One wire has to join three points of a motor's feed, up to 33 mA, on a robot that shakes itself along. Twenty a year are needed.

Origin: the middle of the body's underside; the body reaches 10.3 mm back. The three points all lie 3.8 mm to the right:
- a chip pin's tail, 11.0 mm back, hanging from 6.6 to 4.1 mm above the origin;
- a leg 9.2 mm back;
- a leg 1.0 mm ahead.

Legs are 0.6 mm square and hang down from the underside. Three more stand between those two, 6.65, 4.1 and 1.6 mm back, and must not be touched. The first of them is the supply's minus, and a bare wire leads from it toward the centre, 1.5 mm below the underside, as far as 1.1 mm right of centre, and then dips. On the other side, a bare wire runs lengthwise 2 mm left of centre at that same depth.

Leave about 1 mm of air between bare conductors.

A straight run along the legs would hit the minus leg's wire, so this wire makes a detour through the middle.

It starts upright against the rear edge of the pin's tail, drops behind the body, leaning 0.5 mm inward on the way, and turns forward 1.5 mm below the underside. There it lies against the inner face of the first leg, where it is soldered in passing. Between that leg and the minus leg it turns inward, 8.3 mm back, with 1.1 mm of air to the minus leg. It goes forward 0.55 mm left of centre, which leaves 1.0 mm to the neighbouring wire and about 0.9 mm to the minus wire where that dips. Then it turns right, along the front face of the last leg, and ends 0.7 mm past the leg's middle.

One piece needs three joints, where two wires would need four. Tinned copper, 0.45 mm thick and bent on 0.8 mm radii, holds this shape when shaken. With bends in three planes it belongs on the wire bender.

The model, in build123d:

```python
"""Right output wire."""

from build123d import *

PITCH = 2.54
ROW_Y = 7.62 / 2
POSITIONS = 8
CHASSIS_H, DECK_H = 3.2, 3.4
DECK_TOP = CHASSIS_H + DECK_H
DECK_SHIFT = 0.4  # the deck's contacts stand ahead of the posts
SOCKET_L = 10.2
SOCKET_H = 4.5
POST = 0.6  # the stock square wire nearest to a wire-wrap post's 0.64
CLIP_L = 1.7
CLIP_T = 0.25
TAIL_L = 2.5
TAIL_W = 0.5
WIRE_D = 0.45
WIRE_R = 0.8
UPPER_Z, LOWER_Z = -1.5, -3  # the levels at which they pass under the chassis: 1 mm of air where two cross
LEFT_RUN_Y, RIGHT_RUN_Y, GROUND_RUN_Y, GROUND_TURN_Y = 2, 0.55, -0.1, -1.1  # and their lanes
SIDE_Y, RISER_X, LOOP_X = 5.9, -11.3, -15.6  # the receiver's wires pass beside and behind the chip socket
LAP, OVERRUN, RAMP = 2, 0.7, 1.3  # of a soldered end along another wire, beyond a post, and from level to level
FILTER_Z = -4.8
FILTER_TURN_Y = -3.5


def pocket_x(position):
    return (position - (POSITIONS + 1) / 2) * PITCH


def post_x(position):
    return pocket_x(position) - CLIP_L / 2 + CLIP_T + POST / 2


def contact_x(position):
    """Positions 0 and -1 are the chip socket's overhanging ones."""
    return pocket_x(position) + DECK_SHIFT


SOCKET_X = contact_x(0.5)
SOCKET_TOP = DECK_TOP + SOCKET_H
REAR_X = SOCKET_X + SOCKET_L / 2
FOLD_X = REAR_X - WIRE_D / 2  # the receiver's leads turn down here, outboard of the chip's pins; with the cells out the receiver folds forward, and frees the chip
ON_POST = (POST + WIRE_D) / 2  # from a post's middle to that of a wire that lies against it
ON_TAIL = (TAIL_W + WIRE_D) / 2
PAST = ROW_Y + OVERRUN  # a wire's end, just beyond its post
FILTER_X = post_x(2) + ON_POST
CROSS_X = post_x(6) + ON_POST
LAP_Z = UPPER_Z - WIRE_D  # of the ends that lie on the cross wire
ROOT_Z, END_Z = DECK_TOP - TAIL_L / 3, DECK_TOP - TAIL_L * 0.7  # two levels on the overhanging tails
INNER_TAIL_X, OUTER_TAIL_X = contact_x(0) - ON_TAIL, contact_x(-1) - ON_TAIL
FEED_X, TURN_X, RISE_X, LOOP_Z = post_x(5) + ON_POST, post_x(1.35), FOLD_X - WIRE_D, DECK_TOP + SOCKET_H / 2
WIRES = {
    # chip pin 3 to pin 5, under the overhang
    "pin_link": [(INNER_TAIL_X, PAST, ROOT_Z), (INNER_TAIL_X, PAST - LAP, ROOT_Z), (contact_x(-1) + ON_TAIL, LAP - PAST, ROOT_Z), (contact_x(-1) + ON_TAIL, -PAST, ROOT_Z)],
    # pin 5 to left leg 5
    "left_output_wire": [(OUTER_TAIL_X, -PAST, END_Z), (OUTER_TAIL_X, LEFT_RUN_Y / 2, END_Z), (INNER_TAIL_X, LEFT_RUN_Y, UPPER_Z), (FEED_X, LEFT_RUN_Y, UPPER_Z), (FEED_X, PAST, UPPER_Z)],
    # pin 6 to right leg 1, which is pin 7, and on to right leg 5
    "right_output_wire": [(INNER_TAIL_X, -ROW_Y, ROOT_Z), (INNER_TAIL_X, -ROW_Y, CHASSIS_H), (INNER_TAIL_X, ON_POST - ROW_Y, UPPER_Z), (TURN_X, ON_POST - ROW_Y, UPPER_Z),
                          (TURN_X, RIGHT_RUN_Y, UPPER_Z), (FEED_X, RIGHT_RUN_Y, UPPER_Z), (FEED_X, -PAST, UPPER_Z)],
    # right leg 2 to the cross wire
    "ground_wire": [(FILTER_X, -PAST, UPPER_Z), (FILTER_X, GROUND_TURN_Y, UPPER_Z), (FILTER_X + RAMP, GROUND_RUN_Y, LOWER_Z), (CROSS_X - RAMP, GROUND_RUN_Y, LOWER_Z),
                    (CROSS_X, GROUND_RUN_Y, LAP_Z), (CROSS_X, LAP, LAP_Z)],
    # between both legs 6
    "cross_wire": [(0, -PAST, 0), (0, PAST, 0)],
    # leg 7 to leg 8
    "leg_link": [(-OVERRUN, 0, 0), (PITCH + OVERRUN, 0, 0)],
    # filter resistor to the receiver's supply
    "supply_wire": [(FILTER_X - OVERRUN, FILTER_TURN_Y, FILTER_Z - WIRE_D), (FILTER_X - OVERRUN - LAP, FILTER_TURN_Y, FILTER_Z - WIRE_D), (RISER_X, SIDE_Y, LOWER_Z),
                    (RISER_X, SIDE_Y, LOOP_Z), (RISE_X, SIDE_Y, LOOP_Z), (RISE_X, SIDE_Y, SOCKET_TOP + LAP)],
    # pin 4 round the rear of the chip socket to the receiver's output
    "signal_wire": [(OUTER_TAIL_X, ROW_Y - OVERRUN, ROOT_Z), (OUTER_TAIL_X, SIDE_Y, ROOT_Z), (LOOP_X, SIDE_Y, LOOP_Z), (LOOP_X, -SIDE_Y, LOOP_Z), (RISE_X, -SIDE_Y, LOOP_Z), (RISE_X, -SIDE_Y, SOCKET_TOP + LAP)],
}
corners = WIRES["right_output_wire"]
radius = WIRE_R

with BuildPart() as wire:
    with BuildLine() as path:
        if len(corners) > 2:
            FilletPolyline(*corners, radius=radius)
        else:
            Line(*corners)
    with BuildSketch(Plane(corners[0], z_dir=Vector(corners[1]) - Vector(corners[0]))):
        Circle(WIRE_D / 2)
    sweep(path=path.line)

result = wire.part
```
